- Carries a small steel vane beside a lift's column, where a limit switch reads the vane's rear edge.
- Datum: carriage side face y = 0, outward -y; carriage mid-height z = 0; x forward.
- Carriage: its side face starts at x 26. Two M3 threads at x 32, z -5.5 and 6.5.
- Vane: 3 thick, from x 13 to 28 and z -34 to -10.5, lying between y 0 and -3. Two M3 threads in it at x 21.5, z -27.5 and -15.5.
- At least 1.5 of the vane's rear edge must stay free.
- The column's side passes at y 1, so nothing may stand inward of y 0.
- Room outward: 10 mm, screw heads included. All screws reached from outside.
- Loads: its own weight and a fitter's knocks.
- Volume: 200 a year.

The vane hangs behind and below the carriage's threads, so the holder is an L. Its head, 22.5 x 22, is screwed to the carriage, and a tongue 13 wide runs down outside the vane.

It is 8 thick. A rebate 3 deep in the tongue's inner face takes the vane flush at y 0, clear of the passing column, and its upper edge keeps the vane from turning. The tongue is still 5 thick, stiff enough for knocks. It ends at x 15, which leaves 2 of the vane's edge free for the switch.

All four M3 heads are sunk 3, so nothing stands beyond y -8. Under the vane's screws 2 mm remain, enough for a joint that carries only a few grams.

Flat 6061-T6 bar is milled in two set-ups, one per face, with a 2.5 radius in the L's corner for the cutter. Tumbling breaks the edges before anodising.

The part in CadQuery (millimetres):

```python
"""Vane holder."""

import cadquery as cq

CLEAR = {2: 2.2, 3: 3.4, 4: 4.5, 5: 5.5, 6: 6.6}
COUNTERBORE = {2: 4.2, 3: 6.5, 4: 7.5, 5: 10, 6: 11}
SIDE_HOLE_X = 32
HOLDER_BACK, HOLDER_STEP, HOLDER_FRONT, HOLDER_T, HOLDER_SINK = 15, 28, 37.5, 8, 3
HOLDER_TOP, HOLDER_WAIST, HOLDER_BOTTOM, HOLDER_R = 11.5, -10.5, -34, 2.5
HOLDER_HOLES = [(SIDE_HOLE_X, z) for z in (-5.5, 6.5)]
VANE_T = 3
VANE_HOLES = [((HOLDER_BACK + HOLDER_STEP) / 2, z) for z in (-27.5, -15.5)]

outline = [
    (HOLDER_BACK, HOLDER_BOTTOM), (HOLDER_STEP, HOLDER_BOTTOM), (HOLDER_STEP, HOLDER_WAIST),
    (HOLDER_FRONT, HOLDER_WAIST), (HOLDER_FRONT, HOLDER_TOP), (HOLDER_BACK, HOLDER_TOP),
]
holder = (
    cq.Workplane("XZ")
    .polyline(outline)
    .close()
    .extrude(HOLDER_T)
    .edges("|Y")
    .filter(lambda e: abs(e.Center().z - HOLDER_WAIST) < 0.01)
    .fillet(HOLDER_R)
)

# the vane's rebate
rebate = (
    cq.Workplane("XZ")
    .moveTo(HOLDER_BACK, HOLDER_BOTTOM)
    .rect(HOLDER_FRONT - HOLDER_BACK, HOLDER_WAIST - HOLDER_BOTTOM, centered=False)
    .extrude(VANE_T)
)
holder = holder.cut(rebate)

result = (
    holder.copyWorkplane(cq.Workplane("XZ", origin=(0, -HOLDER_T, 0)))
    .pushPoints(HOLDER_HOLES + VANE_HOLES)
    .cboreHole(CLEAR[3], COUNTERBORE[3], HOLDER_SINK)
)
```
